A motor's angle sensor reads a small magnet that turns with the shaft. This piece holds that magnet. Heights are from the shaft's rear end face.

- Shaft: a central hole 4 mm across and 5 mm deep takes the holder.
- Magnet: 6 mm across, 2.5 mm thick, magnetised across its diameter. Its outer face must stand at 6.1 mm, 1 mm short of the sensor chip.
- The magnet has to run close to the shaft's axis, and its field must reach the chip undisturbed.
- The holder turns inside a fixed 9.6 mm hole, at up to 1,000 rpm.
- Temperature: up to about 100 °C.
- Need: 10,000 a year.

Steel would draw the magnet's field away from the chip, so the holder is brass C360, which also cuts quickly on a bar lathe. Stem, body and pocket are turned in one chucking, so that the magnet runs true.

The stem is glued in, 3.96 mm across and 4 mm long. It can sit at most 0.02 mm off centre, and the hole's last millimetre takes spare glue. A shoulder on the shaft's end sets the height.

The body is 7.8 mm across, 0.9 mm clear of the fixed hole all round, and leaves a wall of 0.84 mm round the 6.12 mm pocket. The pocket's floor lies at 3.6 mm, which puts the magnet's face at 6.1 mm. With a depth of 2.2 mm the magnet stands 0.3 mm proud, so the magnet and not the rim is nearest to the chip.

The model, in FreeCAD:

```python
"""Magnet holder. Its shoulder lies on the shaft's end at z = 0."""

import FreeCAD as App
import Part
from FreeCAD import Vector

EDGE = 0.3  # lead-in chamfers
SHEET = 0.5
STATOR_SHEETS = 54
CORE_SHEETS = 22
MAGNET_T = 2
COLLAR_L = 1.5
BEARING_W = 5
SHAFT_TAIL = 1
STEM_D = 4
STEM_L = 4
GLUE_PLAY, SENSE_PLAY = 0.04, 0.12
HOLDER_D, HOLDER_POCKET = 7.8, 2.2
SENSE_D, SENSE_T, SENSE_GAP = 6, 2.5, 1  # encoder magnet
CAP_L = 7.5
HOUSING_L = 16.5
BOARD_T = 1.6
BOARD_PROUD = 1.4  # the power board's top beyond the housing's rim
STACK_H = 8
CHIP_H = 1.1
STACK = STATOR_SHEETS * SHEET
CORE_L = CORE_SHEETS * SHEET
ROTOR_L = 2 * CORE_L + MAGNET_T
STATOR_END = CAP_L + STACK
MOTOR_END = STATOR_END + CAP_L
ROTOR_Z = CAP_L + (STACK - ROTOR_L) / 2
REAR_BEARING_Z = ROTOR_Z + ROTOR_L + COLLAR_L
SHAFT_END = REAR_BEARING_Z + BEARING_W + SHAFT_TAIL
COVER_Z = MOTOR_END + HOUSING_L
POWER_TOP = COVER_Z + BOARD_PROUD
POWER_Z = POWER_TOP - BOARD_T
CONTROL_TOP = POWER_Z - STACK_H
CONTROL_Z = CONTROL_TOP - BOARD_T
SENSE_Z = CONTROL_Z - CHIP_H - SENSE_GAP - SENSE_T
HOLDER_L = SENSE_Z + HOLDER_POCKET - SHAFT_END

stem, r, pocket = (STEM_D - GLUE_PLAY) / 2, HOLDER_D / 2, (SENSE_D + SENSE_PLAY) / 2
holder = Part.makeCylinder(r, HOLDER_L).multiFuse([
    Part.makeCylinder(stem, STEM_L - EDGE, Vector(0, 0, EDGE - STEM_L)),
    Part.makeCone(stem - EDGE, stem, EDGE, Vector(0, 0, -STEM_L)),
])
holder = holder.cut(Part.makeCylinder(pocket, HOLDER_POCKET, Vector(0, 0, HOLDER_L - HOLDER_POCKET)))
holder = holder.cut(Part.makeCone(pocket, pocket + EDGE, EDGE, Vector(0, 0, HOLDER_L - EDGE)))

result = holder.removeSplitter()
Part.show(result)
```
